Inside a robot's forearm, the elbow servo and the wrist's twist unit are joined by a carrier in two halves that meet at y = 0. Design the half at -y. Origin: forearm axis at elbow height, z up.

- Elbow axis: along y at x = -15, z = 0. The servo's flank is at y = -17, with M3 threads at (x, z) = (-21.5, -18) and (-8.5, -33). A 20 mm horn turns on that axis. The elbow's fork swings past at y = -21.
- Twist unit: its housing is screwed on from below at z = -175, with M3 at x = ±18, y = -6.5. At +18 a small servo above has the thread; at -18 there is none. The servo's 20 mm horn passes down on the axis.
- Two 8 mm pins of the arm's shell cross at (-10, -62) and (-3, -125).

The elbow gives up to 5.9 N m. 200 a year.

Only 4 mm lie between the servo's flank and the swinging fork. Sheet of 2 mm with M3 button heads of 1.65 mm just passes, so 2 mm it is.

A single U, 34 mm inside and over 160 deep, would not go round the tool of a press brake. Each half is therefore an L of 5052-H32 with one bend, laser cut. It ends 0.1 mm short of the mid-plane, so the halves never push each other apart, and the twist housing ties them together.

The leg stops at z = -12, 2 mm below the horn. It is about 31 mm wide at the upper pin's hole. Half of 5.9 N m there gives 2,950/322 = 9 MPa.

In the foot, half of a 24 mm hole clears the small servo's horn. The screw at x = 18 has a 3.4 mm hole; at -18 a 4.2 mm hole takes a clinch nut. The 8.5 mm holes leave some play round the 8 mm pins.

The part in FreeCAD (millimetres):

```python
"""Forearm link left."""

import math
import FreeCAD as App
import Part
from FreeCAD import Vector

MEDIUM = (50, 34, 34, 12, [(18, 6.5), (33, 6.5)])
SMALL = (40, 20, 38, 10, [(18, 6.5)])
HORN_D = 20
LINK_T = 2
LINK_GAP = MEDIUM[1]
TWIST_HOLES = SMALL[4][0]
ELBOW_X = -15
FORE_WEB = -175
FORE_PINS = [(-10, -62), (-3, -125)]
PIN_D = 8
CLEAR = {2.2: 2.5, 2.9: 3.2, 3: 3.4, 4: 4.5, 5: 5.5, 6: 6.6}  # holes for screws
CLINCH = {3: (4.2, 6.3, 1.5), 4: (5.4, 7.9, 2), 5: (6.4, 8.7, 2)}  # shank, body, height
SIDES = (-1, 1)


def twin(*spots):
    """Each spot, and its mirror image across y = 0."""
    return [(x, s * y) for x, y in spots for s in SIDES]


def rounded(corners):
    """Lines and arcs through corners (x, y, radius)."""
    spots = [Vector(c[0], c[1], 0) for c in corners]
    count, edges, stations = len(spots), [], []
    for k, spot in enumerate(spots):
        if len(corners[k]) < 3:
            stations.append((spot, None, spot))
            continue
        come = (spot - spots[k - 1]).normalize()
        go = (spots[(k + 1) % count] - spot).normalize()
        turn = come.getAngle(go)
        r = corners[k][2]
        reach, sag = r * math.tan(turn / 2), r / math.cos(turn / 2) - r
        middle = spot + (go - come).normalize() * sag
        stations.append((spot - come * reach, middle, spot + go * reach))
    for k, (start, middle, end) in enumerate(stations):
        if middle is not None:
            edges.append(Part.Arc(start, middle, end).toShape())
        edges.append(Part.LineSegment(end, stations[(k + 1) % count][0]).toShape())
    return edges


def outline(corners):
    """A face with rounded corners."""
    return Part.Face(Part.Wire(rounded(corners)))


def across(face, y0, y1):
    """A side view (x, z), drawn out from y0 to y1."""
    place = App.Placement(Vector(0, y0, 0), App.Rotation(Vector(1, 0, 0), 90))
    return face.transformed(place.toMatrix()).extrude(Vector(0, y1 - y0, 0))


def holes(place, spots, d, depth):
    """Holes from the plane of place, down its z."""
    return [
        Part.makeCylinder(d / 2, depth, Vector(x, y, 0), Vector(0, 0, -1)).transformed(place.toMatrix())
        for x, y in spots
    ]


def along_x(face, x0, x1):
    """An end view (y, z), drawn out from x0 to x1."""
    place = App.Placement(Vector(x0, 0, 0), App.Rotation(Vector(1, 1, 1), 120))
    return face.transformed(place.toMatrix()).extrude(Vector(x1 - x0, 0, 0))


def channel(gap, t, high):
    """The section of a U with its web on z = 0 and an inner bend radius of one thickness."""
    inner = gap / 2
    half = inner + t
    return outline([
        (half, high), (half, 0, 2 * t), (-half, 0, 2 * t), (-half, high),
        (-inner, high), (-inner, t, t), (inner, t, t), (inner, high),
    ])


ELBOW_SPOTS = [(ELBOW_X + s * off, -along) for (along, off), s in zip(MEDIUM[4], SIDES)]


def link(web, side, servo, pins):
    """A U of sheet: its legs hold a servo at the top, its web carries the twist joint."""
    body = along_x(channel(LINK_GAP, LINK_T, -web), -60, 60).translated(Vector(0, 0, web))
    body = body.common(across(outline(side), -30, 30))
    front = App.Placement(Vector(0, -30, 0), App.Rotation(Vector(1, 0, 0), 90))
    top = App.Placement(Vector(0, 0, web + LINK_T), App.Rotation())
    tools = holes(front, servo, CLEAR[3], 60)
    tools += holes(front, pins, PIN_D + 0.5, 60)
    tools += holes(top, [(0, 0)], HORN_D + 4, LINK_T)
    tools += holes(top, twin(TWIST_HOLES), CLEAR[3], LINK_T)
    tools += holes(top, twin((-TWIST_HOLES[0], TWIST_HOLES[1])), CLINCH[3][0], LINK_T)
    return body.cut(tools)


def forearm_link():
    return link(FORE_WEB, [(-24, FORE_WEB - 1), (-24, -140, 30), (-28, -12, 4), (-2, -12, 4), (16, -140, 30), (24, FORE_WEB + 10, 10), (24, FORE_WEB - 1)], ELBOW_SPOTS, FORE_PINS)


piece = forearm_link()
left = Part.makeBox(200, 100, 300, Vector(-100, -100.1, -250))

result = piece.common(left).removeSplitter()
Part.show(result)
```
